Two air circuits lie side by side in the face of an actuator's cover, closed by a flat plate. One seal must keep both tight, from each other and from outside.

- Datum: midway between the ports, x across, y up.
- Each circuit lies in a seat 1.2 mm deep: an 11.2 mm circle at the port, (±17, 0), and bands 5.5 mm wide.
- Short bands: from each port to (±24.7, 9.5).
- Long bands, with 7 mm bends: left port by (−10, 4) and (0, 2) to (8.3, 3.2); right port by (10, −4.5) and (0, −4.5) to (−8.3, −3.2).
- A channel 2.8 mm wide runs along the middle of each band and must stay open.
- A notch at (0, −1.2), 2 × 2.2 mm and 0.9 mm deep, joins the seats.
- Up to 1.0 MPa in one circuit while the other is vented; lightly greased air, 5 to 50 °C.
- 20,000 a year.

Nitrile stands the grease and the temperature, and moulding can follow the odd outline. A cord runs round the edge of each seat. The ledge beside the channel is (5.5 − 2.8) / 2 = 1.35 mm wide, so the cord is 1.2 mm wide with 0.15 mm of play to the wall. It leaves the channel open, and air pressure pushes it outward against that wall.

The cord is 1.5 mm high in a 1.2 mm seat, a squeeze of 20%. Its face toward the plate is flat. The other has 0.45 mm rounded edges and goes into the seat first. The flat face also gives the mould a simple parting plane.

A web 1.6 mm wide joins the two loops through the notch, so the fitter handles one piece and can't mix up the loops. At 0.9 mm it only fills the notch's depth and isn't squeezed.

The part in CadQuery (millimetres):

```python
"""Channel seal. Flat on the plate at z = 0, round toward the cover."""

import math
import cadquery as cq

SIDES = (-1, 1)
BORE_Y = 15.2
PASSAGE_Y = 24.7
PASSAGE_V = 9.5
PASSAGES = [(s * PASSAGE_Y, PASSAGE_V) for s in SIDES]
CORD_W = 1.2
CORD_H = 1.5
CORD_R = 0.45
CORD_PLAY = 0.15
WEB_W = 1.6
WEB_T = 0.9
PORT_Y = 17
PORTS = [(s * PORT_Y, 0) for s in SIDES]
FEED_R = 7.6
FEED_ANGLE = 25
FEEDS = [(s * (BORE_Y - FEED_R * math.cos(math.radians(FEED_ANGLE))), s * FEED_R * math.sin(math.radians(FEED_ANGLE))) for s in SIDES]
CHANNEL_BEND = 7
CHANNEL_SEAT_W, PORT_SEAT_D, SEAT_R = 5.5, 11.2, 1  # seat of the shaped seal
CHANNELS = [  # each port opens into the passage on its own side and across to the other bore; at the narrowest, 0.9 of metal parts the two seats
    [PORTS[0], (-10, 4), (0, 2), FEEDS[1]],
    [PORTS[1], (10, -4.5), (0, -4.5), FEEDS[0]],
]
SEAL_WEB_AT, SEAL_WEB_L = (0, -1.2), 2.2


def track(points, width):
    """A band with round ends along a channel."""
    line = cq.Wire.makePolygon([cq.Vector(x, y, 0) for x, y in points]).fillet(CHANNEL_BEND)
    return cq.Workplane("XY").newObject([line]).toPending().offset2D(width / 2).extrude(CORD_H)


def seal_seat(k, inset=0):
    """The shaped seal's seat round one port and along its two channels, drawn in all round by inset."""
    r, width = PORT_SEAT_D / 2 - inset, CHANNEL_SEAT_W - 2 * inset
    (px, py), (qx, qy) = PORTS[k], PASSAGES[k]
    length = math.dist(PORTS[k], PASSAGES[k])
    toward_passage = cq.Plane(origin=(px, py, 0), xDir=(qx - px, qy - py, 0), normal=(0, 0, 1))
    return (
        cq.Workplane(toward_passage)
        .circle(r)
        .extrude(CORD_H)
        .center(length / 2, 0)
        .slot2D(length + width, width)
        .extrude(CORD_H)
        .union(track(CHANNELS[k], width))
        .edges("|Z")
        .filter(lambda e: abs(math.dist((e.Center().x, e.Center().y), PORTS[k]) - r) < 0.001)
        .fillet(SEAT_R + inset)
    )


def cord(k):
    """The closed cord that lies in one seat."""
    return seal_seat(k, CORD_PLAY).cut(seal_seat(k, CORD_PLAY + CORD_W))


web = cq.Workplane("XY").center(*SEAL_WEB_AT).box(WEB_W, SEAL_WEB_L, WEB_T, centered=(True, True, False))

seal = cord(0).union(cord(1)).faces(">Z").edges().fillet(CORD_R).union(web)

result = seal
```
